- Carries the moving head of a laboratory instrument on a turning Tr12 × 2 stainless lead screw; the nut itself stands still.
- Datum: the screw's axis and the top face of the fixed block.
- The block has a 20.5 mm bore, 18.5 mm deep, then a 14 mm passage. Four M4 threads lie on a 29 mm circle, at 45° to the front.
- The nut must be able to find the screw's line before it is tightened.
- A guide rail passes 26 mm in front of the axis. The head comes down to 25 mm above the block.
- Load: about 220 N downward in use, 1500 N at the drive's peak. Travel is 3 mm/s.
- Greased yearly through an M6 nipple, reached from behind just above the block.
- 30 a year.

Bronze runs well on stainless steel, and turning lets the thread, body and flange seat be cut in one chucking, so the seat stands square to the thread.

The flange rests on top of the block. The head's weight presses it down. The lead screw centres it; the four screws then clamp it there, stop it turning, and hold it down if the drive ever pushes the other way. The body is 20 mm across, which gives 0.25 mm of play all round in the block, matched by 4.5 mm holes for the M4 screws.

Body and flange give 18 + 14 = 32 mm of thread, or 16 turns. Each turn bears on about π × 11 × 1 = 35 mm², so 1500 N makes 2.7 MPa, modest for greased bronze.

The grease gun sets the flange's thickness. Its usual coupler is 15 mm across; with the M6 port halfway up a 12 mm flange, 6 mm above the block, the coupler would foul the block by 1.5 mm. So the flange is 14 mm thick and the port's axis lies 9 mm above the block: the coupler clears the block by 1.5 mm, and 2 mm of bronze is left above the port. A flat on the rear of the 38 mm rim seats the nipple, and a 3 mm way leads the grease to the thread. The M4 × 20 screws reach 6 mm into the block, and their 4 mm heads end 18 mm above it, 7 mm short of the instrument's head at its lowest.

The model, in build123d:

```python
"""Height nut."""

import math
from build123d import *

BACK = (0, 1, 0)
CAP = "ISO4762"
COUNTERSUNK = "ISO10642"
SET = "ISO4026"
PITCH = {1.6: 0.35, 2: 0.4, 2.5: 0.45, 3: 0.5, 4: 0.7, 5: 0.8, 6: 1, 8: 1.25}
CLEARANCE = {1.6: 1.8, 2: 2.4, 2.5: 2.9, 3: 3.4, 4: 4.5, 5: 5.5, 6: 6.6, 8: 9}
COUNTERBORE = {2: 4.4, 2.5: 5, 3: 6.5, 4: 8, 5: 10, 6: 11, 8: 15}
WASHER = {4: (4.3, 9, 0.8), 5: (5.3, 10, 1), 6: (6.4, 12, 1.6)}  # bore, outside, thickness
NIPPLE_THREAD = 6
NIPPLE_DEEP = 5.5
GREASE_WAY = 3


def frame(origin, z, x=None):
    """A place with its z along the given way."""
    return Location(Plane(origin=origin, x_dir=x, z_dir=z))


def each(frames, *places):
    """The same places in every one of the frames."""
    return [at * place for at in frames for place in places]


def polar(radius, degrees):
    return radius * math.cos(math.radians(degrees)), radius * math.sin(math.radians(degrees))


class Screws:
    """A set of like screws. grip: from the head's seat to the start of the female thread; sunk: depth of the counterbore."""
    def __init__(self, standard, d, length, grip, seats, sunk=0):
        self.standard, self.d, self.length, self.grip, self.seats, self.sunk = standard, d, length, grip, seats, sunk

    def on(self, *frames):
        """The set repeated in each of the frames."""
        return Screws(self.standard, self.d, self.length, self.grip, each(frames, *self.seats), self.sunk)

    def within(self, place):
        """The set as a piece that stands at place sees it."""
        return self.on(place.inverse())

    @property
    def size(self):
        return self.standard, self.d, self.length

    @property
    def washers(self):
        return each(self.seats, Pos(0, 0, -WASHER[self.d][2]))

    @property
    def nuts(self):
        return each(self.seats, Pos(0, 0, -self.grip))


Z_THREAD, Z_NUT_D, Z_NUT_L, Z_NUT_FLANGE, Z_NUT_T = 12, 20, 18, 38, 14  # Tr12 x 2, self-locking
NIPPLE = frame((0, Z_NUT_FLANGE / 2 - 1, 9), BACK)  # on a flat of the flange, reached from behind; so high, a grease coupler of 15 clears the block
NIPPLE_PORT = Screws(SET, NIPPLE_THREAD, NIPPLE_DEEP + 0.5, 0, [NIPPLE])
Z_NUT_SCREWS = Screws(CAP, 4, 20, Z_NUT_T, [Pos(*polar(14.5, 45 + 90 * k), Z_NUT_T) for k in range(4)])


def block(x, y, z, mode=Mode.ADD, r=0):
    """A box over three ranges (one number: that width about zero), its upright edges rounded by r."""
    (x0, x1), (y0, y1), (z0, z1) = [sorted(v) if isinstance(v, tuple) else (-v / 2, v / 2) for v in (x, y, z)]
    with BuildSketch(Plane(((x0 + x1) / 2, (y0 + y1) / 2, z0))) as plan:
        if r:
            RectangleRounded(x1 - x0, y1 - y0, r)
        else:
            Rectangle(x1 - x0, y1 - y0)
    extrude(plan.sketch, amount=z1 - z0, mode=mode)


def outline(points):
    """A face through (x, y) or (x, y, corner radius)."""
    flat = [point[:2] for point in points]
    clockwise = sum((b[0] - a[0]) * (b[1] + a[1]) for a, b in zip(flat, flat[1:] + flat[:1])) > 0
    with BuildSketch(mode=Mode.PRIVATE) as face:
        Polygon(*(flat[::-1] if clockwise else flat), align=None)
        for x, y, radius in [point for point in points if len(point) == 3]:
            fillet(face.vertices().sort_by_distance((x, y, 0))[0], radius)
    return face.sketch


def rod(d, start, end, at=(Pos(),), mode=Mode.ADD):
    """A cylinder from start to end along the z of each place."""
    with Locations(*each(at, Pos(0, 0, (start + end) / 2))):
        Cylinder(d / 2, abs(end - start), mode=mode)


def bore(d, start, end, at=(Pos(),)):
    rod(d, start, end, at, Mode.SUBTRACT)


def turned(profile, mode=Mode.ADD, at=Pos()):
    """A profile of (diameter, z) revolved about the z of a place."""
    revolve(at * (Plane.XZ * outline([(d / 2, *rest) for d, *rest in profile])), Axis(at), mode=mode)


def clear(*sets):
    """Clearance holes, with counterbore or countersink, for sets of screws."""
    for screws in sets:
        bore(CLEARANCE[screws.d], 0, -screws.grip, screws.seats)
        if screws.sunk:
            bore(COUNTERBORE[screws.d], 0, screws.sunk, screws.seats)
        if screws.standard == COUNTERSUNK:
            with Locations(*screws.seats):
                Cone(screws.d / 2, 1.12 * screws.d, 0.62 * screws.d, align=(Align.CENTER, Align.CENTER, Align.MAX), mode=Mode.SUBTRACT)


def thread_depth(screws):
    """From the head's seat to the end of a blind thread, a pitch and a half past the screw's tip."""
    return screws.length + math.ceil(3 * PITCH[screws.d]) / 2


def tap(*sets, through=0):
    """Tapped holes for sets of screws: blind, with the drill's run-out, or through a wall of that thickness."""
    for screws in sets:
        pitch = PITCH[screws.d]
        end = screws.grip + through if through else thread_depth(screws)
        bore(screws.d, -screws.grip, -end, screws.seats)
        if not through:
            bore(screws.d - pitch, -end, -end - 2 * pitch, screws.seats)


with BuildPart() as nut:
    turned([(Z_THREAD, Z_NUT_T), (Z_NUT_FLANGE, Z_NUT_T), (Z_NUT_FLANGE, 0), (Z_NUT_D, 0), (Z_NUT_D, 1 - Z_NUT_L), (Z_NUT_D - 2, -Z_NUT_L), (Z_THREAD, -Z_NUT_L)])
    block(Z_NUT_FLANGE, (NIPPLE.position.Y, Z_NUT_FLANGE), (0, Z_NUT_T), Mode.SUBTRACT)
    tap(NIPPLE_PORT)
    bore(GREASE_WAY, 0, -NIPPLE.position.Y, [NIPPLE])
    clear(Z_NUT_SCREWS)

result = nut.part
```
